Thin leads cross the hinge of a watertight case from base to lid. They must be held on both sides of the hinge, or they will creep into the seal.

What the holder has to do:
- Hold one lead of 2.5 mm, or two of 1.4 mm side by side, with a cable tie 2.5 mm wide and 1 mm thick. The tie must be replaceable.
- Sit on the inside of the polypropylene case, on a flat wall or the roof, without piercing it.
- On the base, hold the lead about 9 mm above the seam. There the lid's inner wall comes down flush with the base's wall, and the holder must stay clear of it. It may rise 15 mm above the seam.
- Resist a pull by hand on the lead.

Four are needed a year, two on each half.

Since the wall may not be drilled, the anchor is welded on, and that asks for the case's own polypropylene. It is a piece of 5 mm strip, sawn to 24 × 26 mm.

A rebate 2 mm deep divides it into a foot, 24 × 10 mm, and a lip 16 mm long and 3 mm thick. Only the foot touches the wall. On the base the foot is welded 3 mm below the seam, and the lip stands up to 13 mm above it, 2 mm clear of the lid's wall. The same gap lets the 1 mm tie pass behind.

The tie goes through a 3.5 mm hole, 5.5 mm from the foot, and round the lip's free end, so it can be cut and renewed. The lead lies across the lip, 12 mm from the foot. The width of 24 mm keeps it straight on both sides of the tie.

The model, in CadQuery:

```python
"""Lead anchor. z = 0 is welded to the case. The lead lies across its lip, at -y; a tie goes through the hole and round the lip's end."""

import cadquery as cq

ANCHOR_W, ANCHOR_T, ANCHOR_LIP, ANCHOR_ROOT, ANCHOR_REBATE = 24, 5, 16, 10, 2  # the leads to the lid are tied to an anchor on each side of the hinge
ANCHOR_HOLE = 3.5
ANCHOR_HOLE_Y = -5.5

result = (
    cq.Workplane("YZ")
    .moveTo(0, 0)
    .lineTo(ANCHOR_ROOT, 0)
    .lineTo(ANCHOR_ROOT, ANCHOR_T)
    .lineTo(-ANCHOR_LIP, ANCHOR_T)
    .lineTo(-ANCHOR_LIP, ANCHOR_REBATE)
    .lineTo(0, ANCHOR_REBATE)
    .close()
    .extrude(ANCHOR_W / 2, both=True)
    .cut(
        cq.Workplane("XY")
        .center(0, ANCHOR_HOLE_Y)
        .circle(ANCHOR_HOLE / 2)
        .extrude(ANCHOR_T)
    )
)
```
